Design the gearbox body that is also the swinging arm of a floor robot's right drive wheel, right as seen from underneath. Datum: motor axis, which is the pivot; x to the axle, y toward the robot's top, z outboard from the motor's face.

- Motor: can 24.4 across, boss 6.4 x 1.5, M2.5 threads at y ±8.5.
- Fixed saddles: radius 14.3 at z -1.5, 14.0 at z -21.9.
- Wheels 21.2 across at x 13.7, 27.4, 41.1, 54.8, starting at z 2.2, 4.5, 6.8, 9.1. The first three turn on 2 x 14 pins from z 1.1; the last has a 1 mm axle collar below it.
- Axle bush 4 x 8 x 8, oil-soaked sintered bronze, z -8 to 0.
- Wheel 64 across on the axle, z -19 to -1, hollow round the bush.
- Lid closes at z 13.9.
- Spring: 7 N, radius 31, 104° from x, z 12.7.
- Fixed roof 17.5 above the pivot, with a slot from z 10.7 to 14.7 for the spring's horn.
- Stops: at y -13.1, and 14 above the axle.

Peak axle torque is 0.35 N·m. Grease inside, dust outside. 100,000 a year.

One moulding has to hold the gear centres, carry the motor and swing. I choose PC-ABS for toughness, with walls of 1.6 mm along the arm, up to 2.9 mm round its ends, 1.8 to 1.2 mm in the collar and 0.7 mm in the tube round the axle, parted at the lid's seam so that the gear room and pin bores draw the same way.

The room's ends have a radius of 11.5 mm, about 0.9 mm outside the gear tips. Three bosses rise in steps to 0.15 mm below their wheels. At peak, the last mesh carries 0.35 / 0.0102 = 34 N, and the third pin takes 46 N from its two meshes. Even if half of that falls on this case, the 5.6 mm deep bore sees only 2 MPa.

A collar 24 mm long surrounds the motor and turns in the saddles with 0.1 mm of radial play. Its taper follows their two radii and serves as draft. The bush sits in a boss with a 2 mm wall. Its bore is 8.00 mm, and the bush is ordered with the usual s7 outside, which is 0.023 to 0.038 mm larger than 8. So the press keeps at most 0.038 / 8.00 = 0.5% of strain in plastic that the bush's oil wets. PC-ABS should bear no more than about that for good: a press of 0.08 mm would keep 1%, and the boss might crack. The moulded bore must therefore not come out smaller than 8.00 mm, nor larger than 8.02 mm, or the smallest bush would sit loose: the mould's core pin is to be ground to size after the first shots. Oil and grease must be kinds that the resin's maker allows on PC-ABS.

The spring's horn is a 2.5 mm thick finger at the rim with a 3 mm eye. Three screw bosses for the lid stand clear of the gears.

The model, in build123d:

```python
"""Arm case right."""

import math
from build123d import *

THIN = 1.6  # gear cases
DRAFT = 0.6
BOSS = 6
SMALL_PILOT = 1.7
SMALL_BOSS = 5
PIN = 2  # gear pins
SLIP = 0.05  # play of a gear pin that lies trapped between case and lid
MESH = 0.1  # gear centres are short by this, since the load pushes the wheels apart by their play
LEAD_IN = 0.3  # chamfer of the holes that pins and gears must find
SIDES = (1, -1)  # the motor's two screws, at plus and minus y
WHEEL_MODULE, WHEEL_SMALL, WHEEL_BIG, WHEEL_STAGES = 0.6, 12, 34, 4
STAGE = WHEEL_MODULE * (WHEEL_SMALL + WHEEL_BIG) / 2 - MESH
ARM = WHEEL_STAGES * STAGE
DROP = 24
SWING = math.degrees(math.asin(DROP / ARM))
ARM_W = 15.5
ARM_HALF = 13.1
ARM_NOSE_R = 14.4
ARM_TAIL_R = 14
ARM_RIM = ARM_W - THIN
GEAR_Z = 2.2
GEAR_STEP = 2.3
COLLAR_R = 14.2
COLLAR_L = 24
COLLAR_DRAFT = 0.75
HORN_R, HORN_LEAN, HORN_T, HORN_HALF = 31, 12, 2.5, 3.5
AXLE_COLLAR = (5.4, 1)
GEAR_PIN_Z = 1.1
BUSH = (4, 8, 8)


def polar(radius, angle, centre=(0, 0)):
    return centre[0] + radius * math.cos(math.radians(angle)), centre[1] + radius * math.sin(math.radians(angle))


def rect(x0, y0, x1, y1, radius=0):
    with BuildSketch() as sketch:
        with Locations(((x0 + x1) / 2, (y0 + y1) / 2)):
            Rectangle(abs(x1 - x0), abs(y1 - y0))
        if radius:
            fillet(sketch.vertices(), radius)
    return sketch.sketch


def disc(radius, *centres):
    with BuildSketch() as sketch:
        with Locations(*centres or [(0, 0)]):
            Circle(radius)
    return sketch.sketch


def hull(*circles):
    """A band drawn round circles (x, y, radius), which are given anticlockwise."""
    touch = []
    for a, b in zip(circles, circles[1:] + circles[:1]):
        normal = math.degrees(math.atan2(b[1] - a[1], b[0] - a[0]) - math.acos((a[2] - b[2]) / math.dist(a[:2], b[:2])))
        touch.append(normal)
    with BuildSketch() as sketch:
        with BuildLine():
            for k, (a, b) in enumerate(zip(circles, circles[1:] + circles[:1])):
                middle = touch[k - 1] + (touch[k] - touch[k - 1]) % 360 / 2
                ThreePointArc(polar(a[2], touch[k - 1], a), polar(a[2], middle, a), polar(a[2], touch[k], a))
                Line(polar(a[2], touch[k], a), polar(b[2], touch[k], b))
        make_face()
    return sketch.sketch


def prism(outline, z0, z1, angle=DRAFT):
    """The outline extruded from z0, where it has its size, and narrowing toward z1 by the draft."""
    way, solids = (0, 0, 1 if z1 > z0 else -1), []
    for face in outline.faces():
        with BuildPart() as block:
            extrude(face.moved(Location((0, 0, z0))), abs(z1 - z0), dir=way)
            if angle:
                draft([f for f in block.faces() if abs(f.normal_at().Z) < 0.5], Plane((0, 0, z0), z_dir=way), angle)
        solids.append(block.solid())
    return solids


def pad(outline, z0, z1, angle=DRAFT):
    add(prism(outline, z0, z1, angle))


def pocket(outline, z0, z1, angle=DRAFT):
    add(prism(outline, z0, z1, angle), mode=Mode.SUBTRACT)


def bosses(points, tip, root, diameter=BOSS):
    """Round bosses that have their diameter at the tip."""
    pad(disc(diameter / 2, *points), tip, root, -DRAFT)


def holes(points, diameter, z0, z1):
    pocket(disc(diameter / 2, *points), z0, z1, 0)


def cored(points, diameter, z0, z1):
    """Deep pilot holes, with draft."""
    pocket(disc(diameter / 2 + 0.03, *points), z0, z1, 0.7)


def lead_in(points, diameter, mouth, way):
    """A chamfer at the mouth of holes that run up or down from there."""
    pocket(disc(diameter / 2 + LEAD_IN, *points), mouth, mouth + way * (LEAD_IN + 0.1), 45)


def seat(at, diameter, mouth, bottom, land=2.8, taper=2):
    """A bore for a press fit: straight at its bottom, with a tapered lead-in."""
    start = bottom + math.copysign(land, mouth - bottom)
    holes([at], diameter, start, bottom)
    pocket(disc(diameter / 2, at), start, mouth, -taper)


def arm_bosses():
    """The three screws of an arm's gear case: ahead of the pinion, under the axle and on its back."""
    return [(-9, 0), polar(ARM_TAIL_R + 0.4, SWING - 90, (ARM, 0)), (ARM - 15, ARM_HALF + 1.3)]


def arm_plan():
    body = hull((0, 0, ARM_HALF), (ARM, 0, ARM_HALF)) + disc(ARM_NOSE_R) + disc(ARM_TAIL_R, (ARM, 0))
    return body + disc(SMALL_BOSS / 2 + 0.2, *arm_bosses()[1:])


def arm_room(inset=0):
    return hull((0, 0, ARM_HALF - THIN - inset), (ARM, 0, ARM_HALF - THIN - inset))


def gear_pins():
    return [(k * STAGE, 0) for k in range(1, WHEEL_STAGES)]


def gear_z(k):
    """Where the k-th large wheel begins; each lies one step further outboard."""
    return GEAR_Z + k * GEAR_STEP


def horn_eye():
    return polar(HORN_R, 90 + SWING - HORN_LEAN)


with BuildPart() as case:
    pad(arm_plan(), ARM_RIM, 0, 0.75)
    pad(hull((0, 0, HORN_HALF), (*horn_eye(), HORN_HALF)), ARM_RIM, ARM_RIM - HORN_T, 0)
    pad(disc(COLLAR_R), 0, -COLLAR_L, COLLAR_DRAFT)
    pad(disc(BUSH[1] / 2 + 2, (ARM, 0)), 0, -BUSH[2])
    pocket(arm_room(), ARM_RIM, THIN)
    pad(disc(SMALL_BOSS / 2, arm_bosses()[0]) + rect(-13, -SMALL_BOSS / 2, arm_bosses()[0][0], SMALL_BOSS / 2), ARM_RIM, THIN, -DRAFT)
    for k, at in enumerate(gear_pins()):
        bosses([at], gear_z(k) - 0.15, THIN, 5)
    bosses([(ARM, 0)], gear_z(WHEEL_STAGES - 1) - AXLE_COLLAR[1] - 0.15, THIN, 5.7)
    pocket(disc(12.4), 0, -COLLAR_L - 1, -DRAFT)  # the motor's can
    holes([(0, 0)], 6.6, 0, THIN)
    holes([(0, way * 8.5) for way in SIDES], 2.8, 0, THIN)
    seat((ARM, 0), BUSH[1], -BUSH[2], 0, 3.1, DRAFT)  # the s7 bush is up to 0.038 larger, which is all the press that oily PC-ABS bears
    pocket(disc(BUSH[0] / 2 + 0.1, (ARM, 0)), ARM_RIM, 0, -DRAFT)
    holes(gear_pins(), PIN + SLIP, ARM_RIM, GEAR_PIN_Z - SLIP)
    for k, at in enumerate(gear_pins()):
        lead_in([at], PIN + SLIP, gear_z(k) - 0.15, -1)
    cored(arm_bosses(), SMALL_PILOT, ARM_RIM, ARM_RIM - 9)
    holes([horn_eye()], 3, ARM_RIM, 0)

result = case.part
```
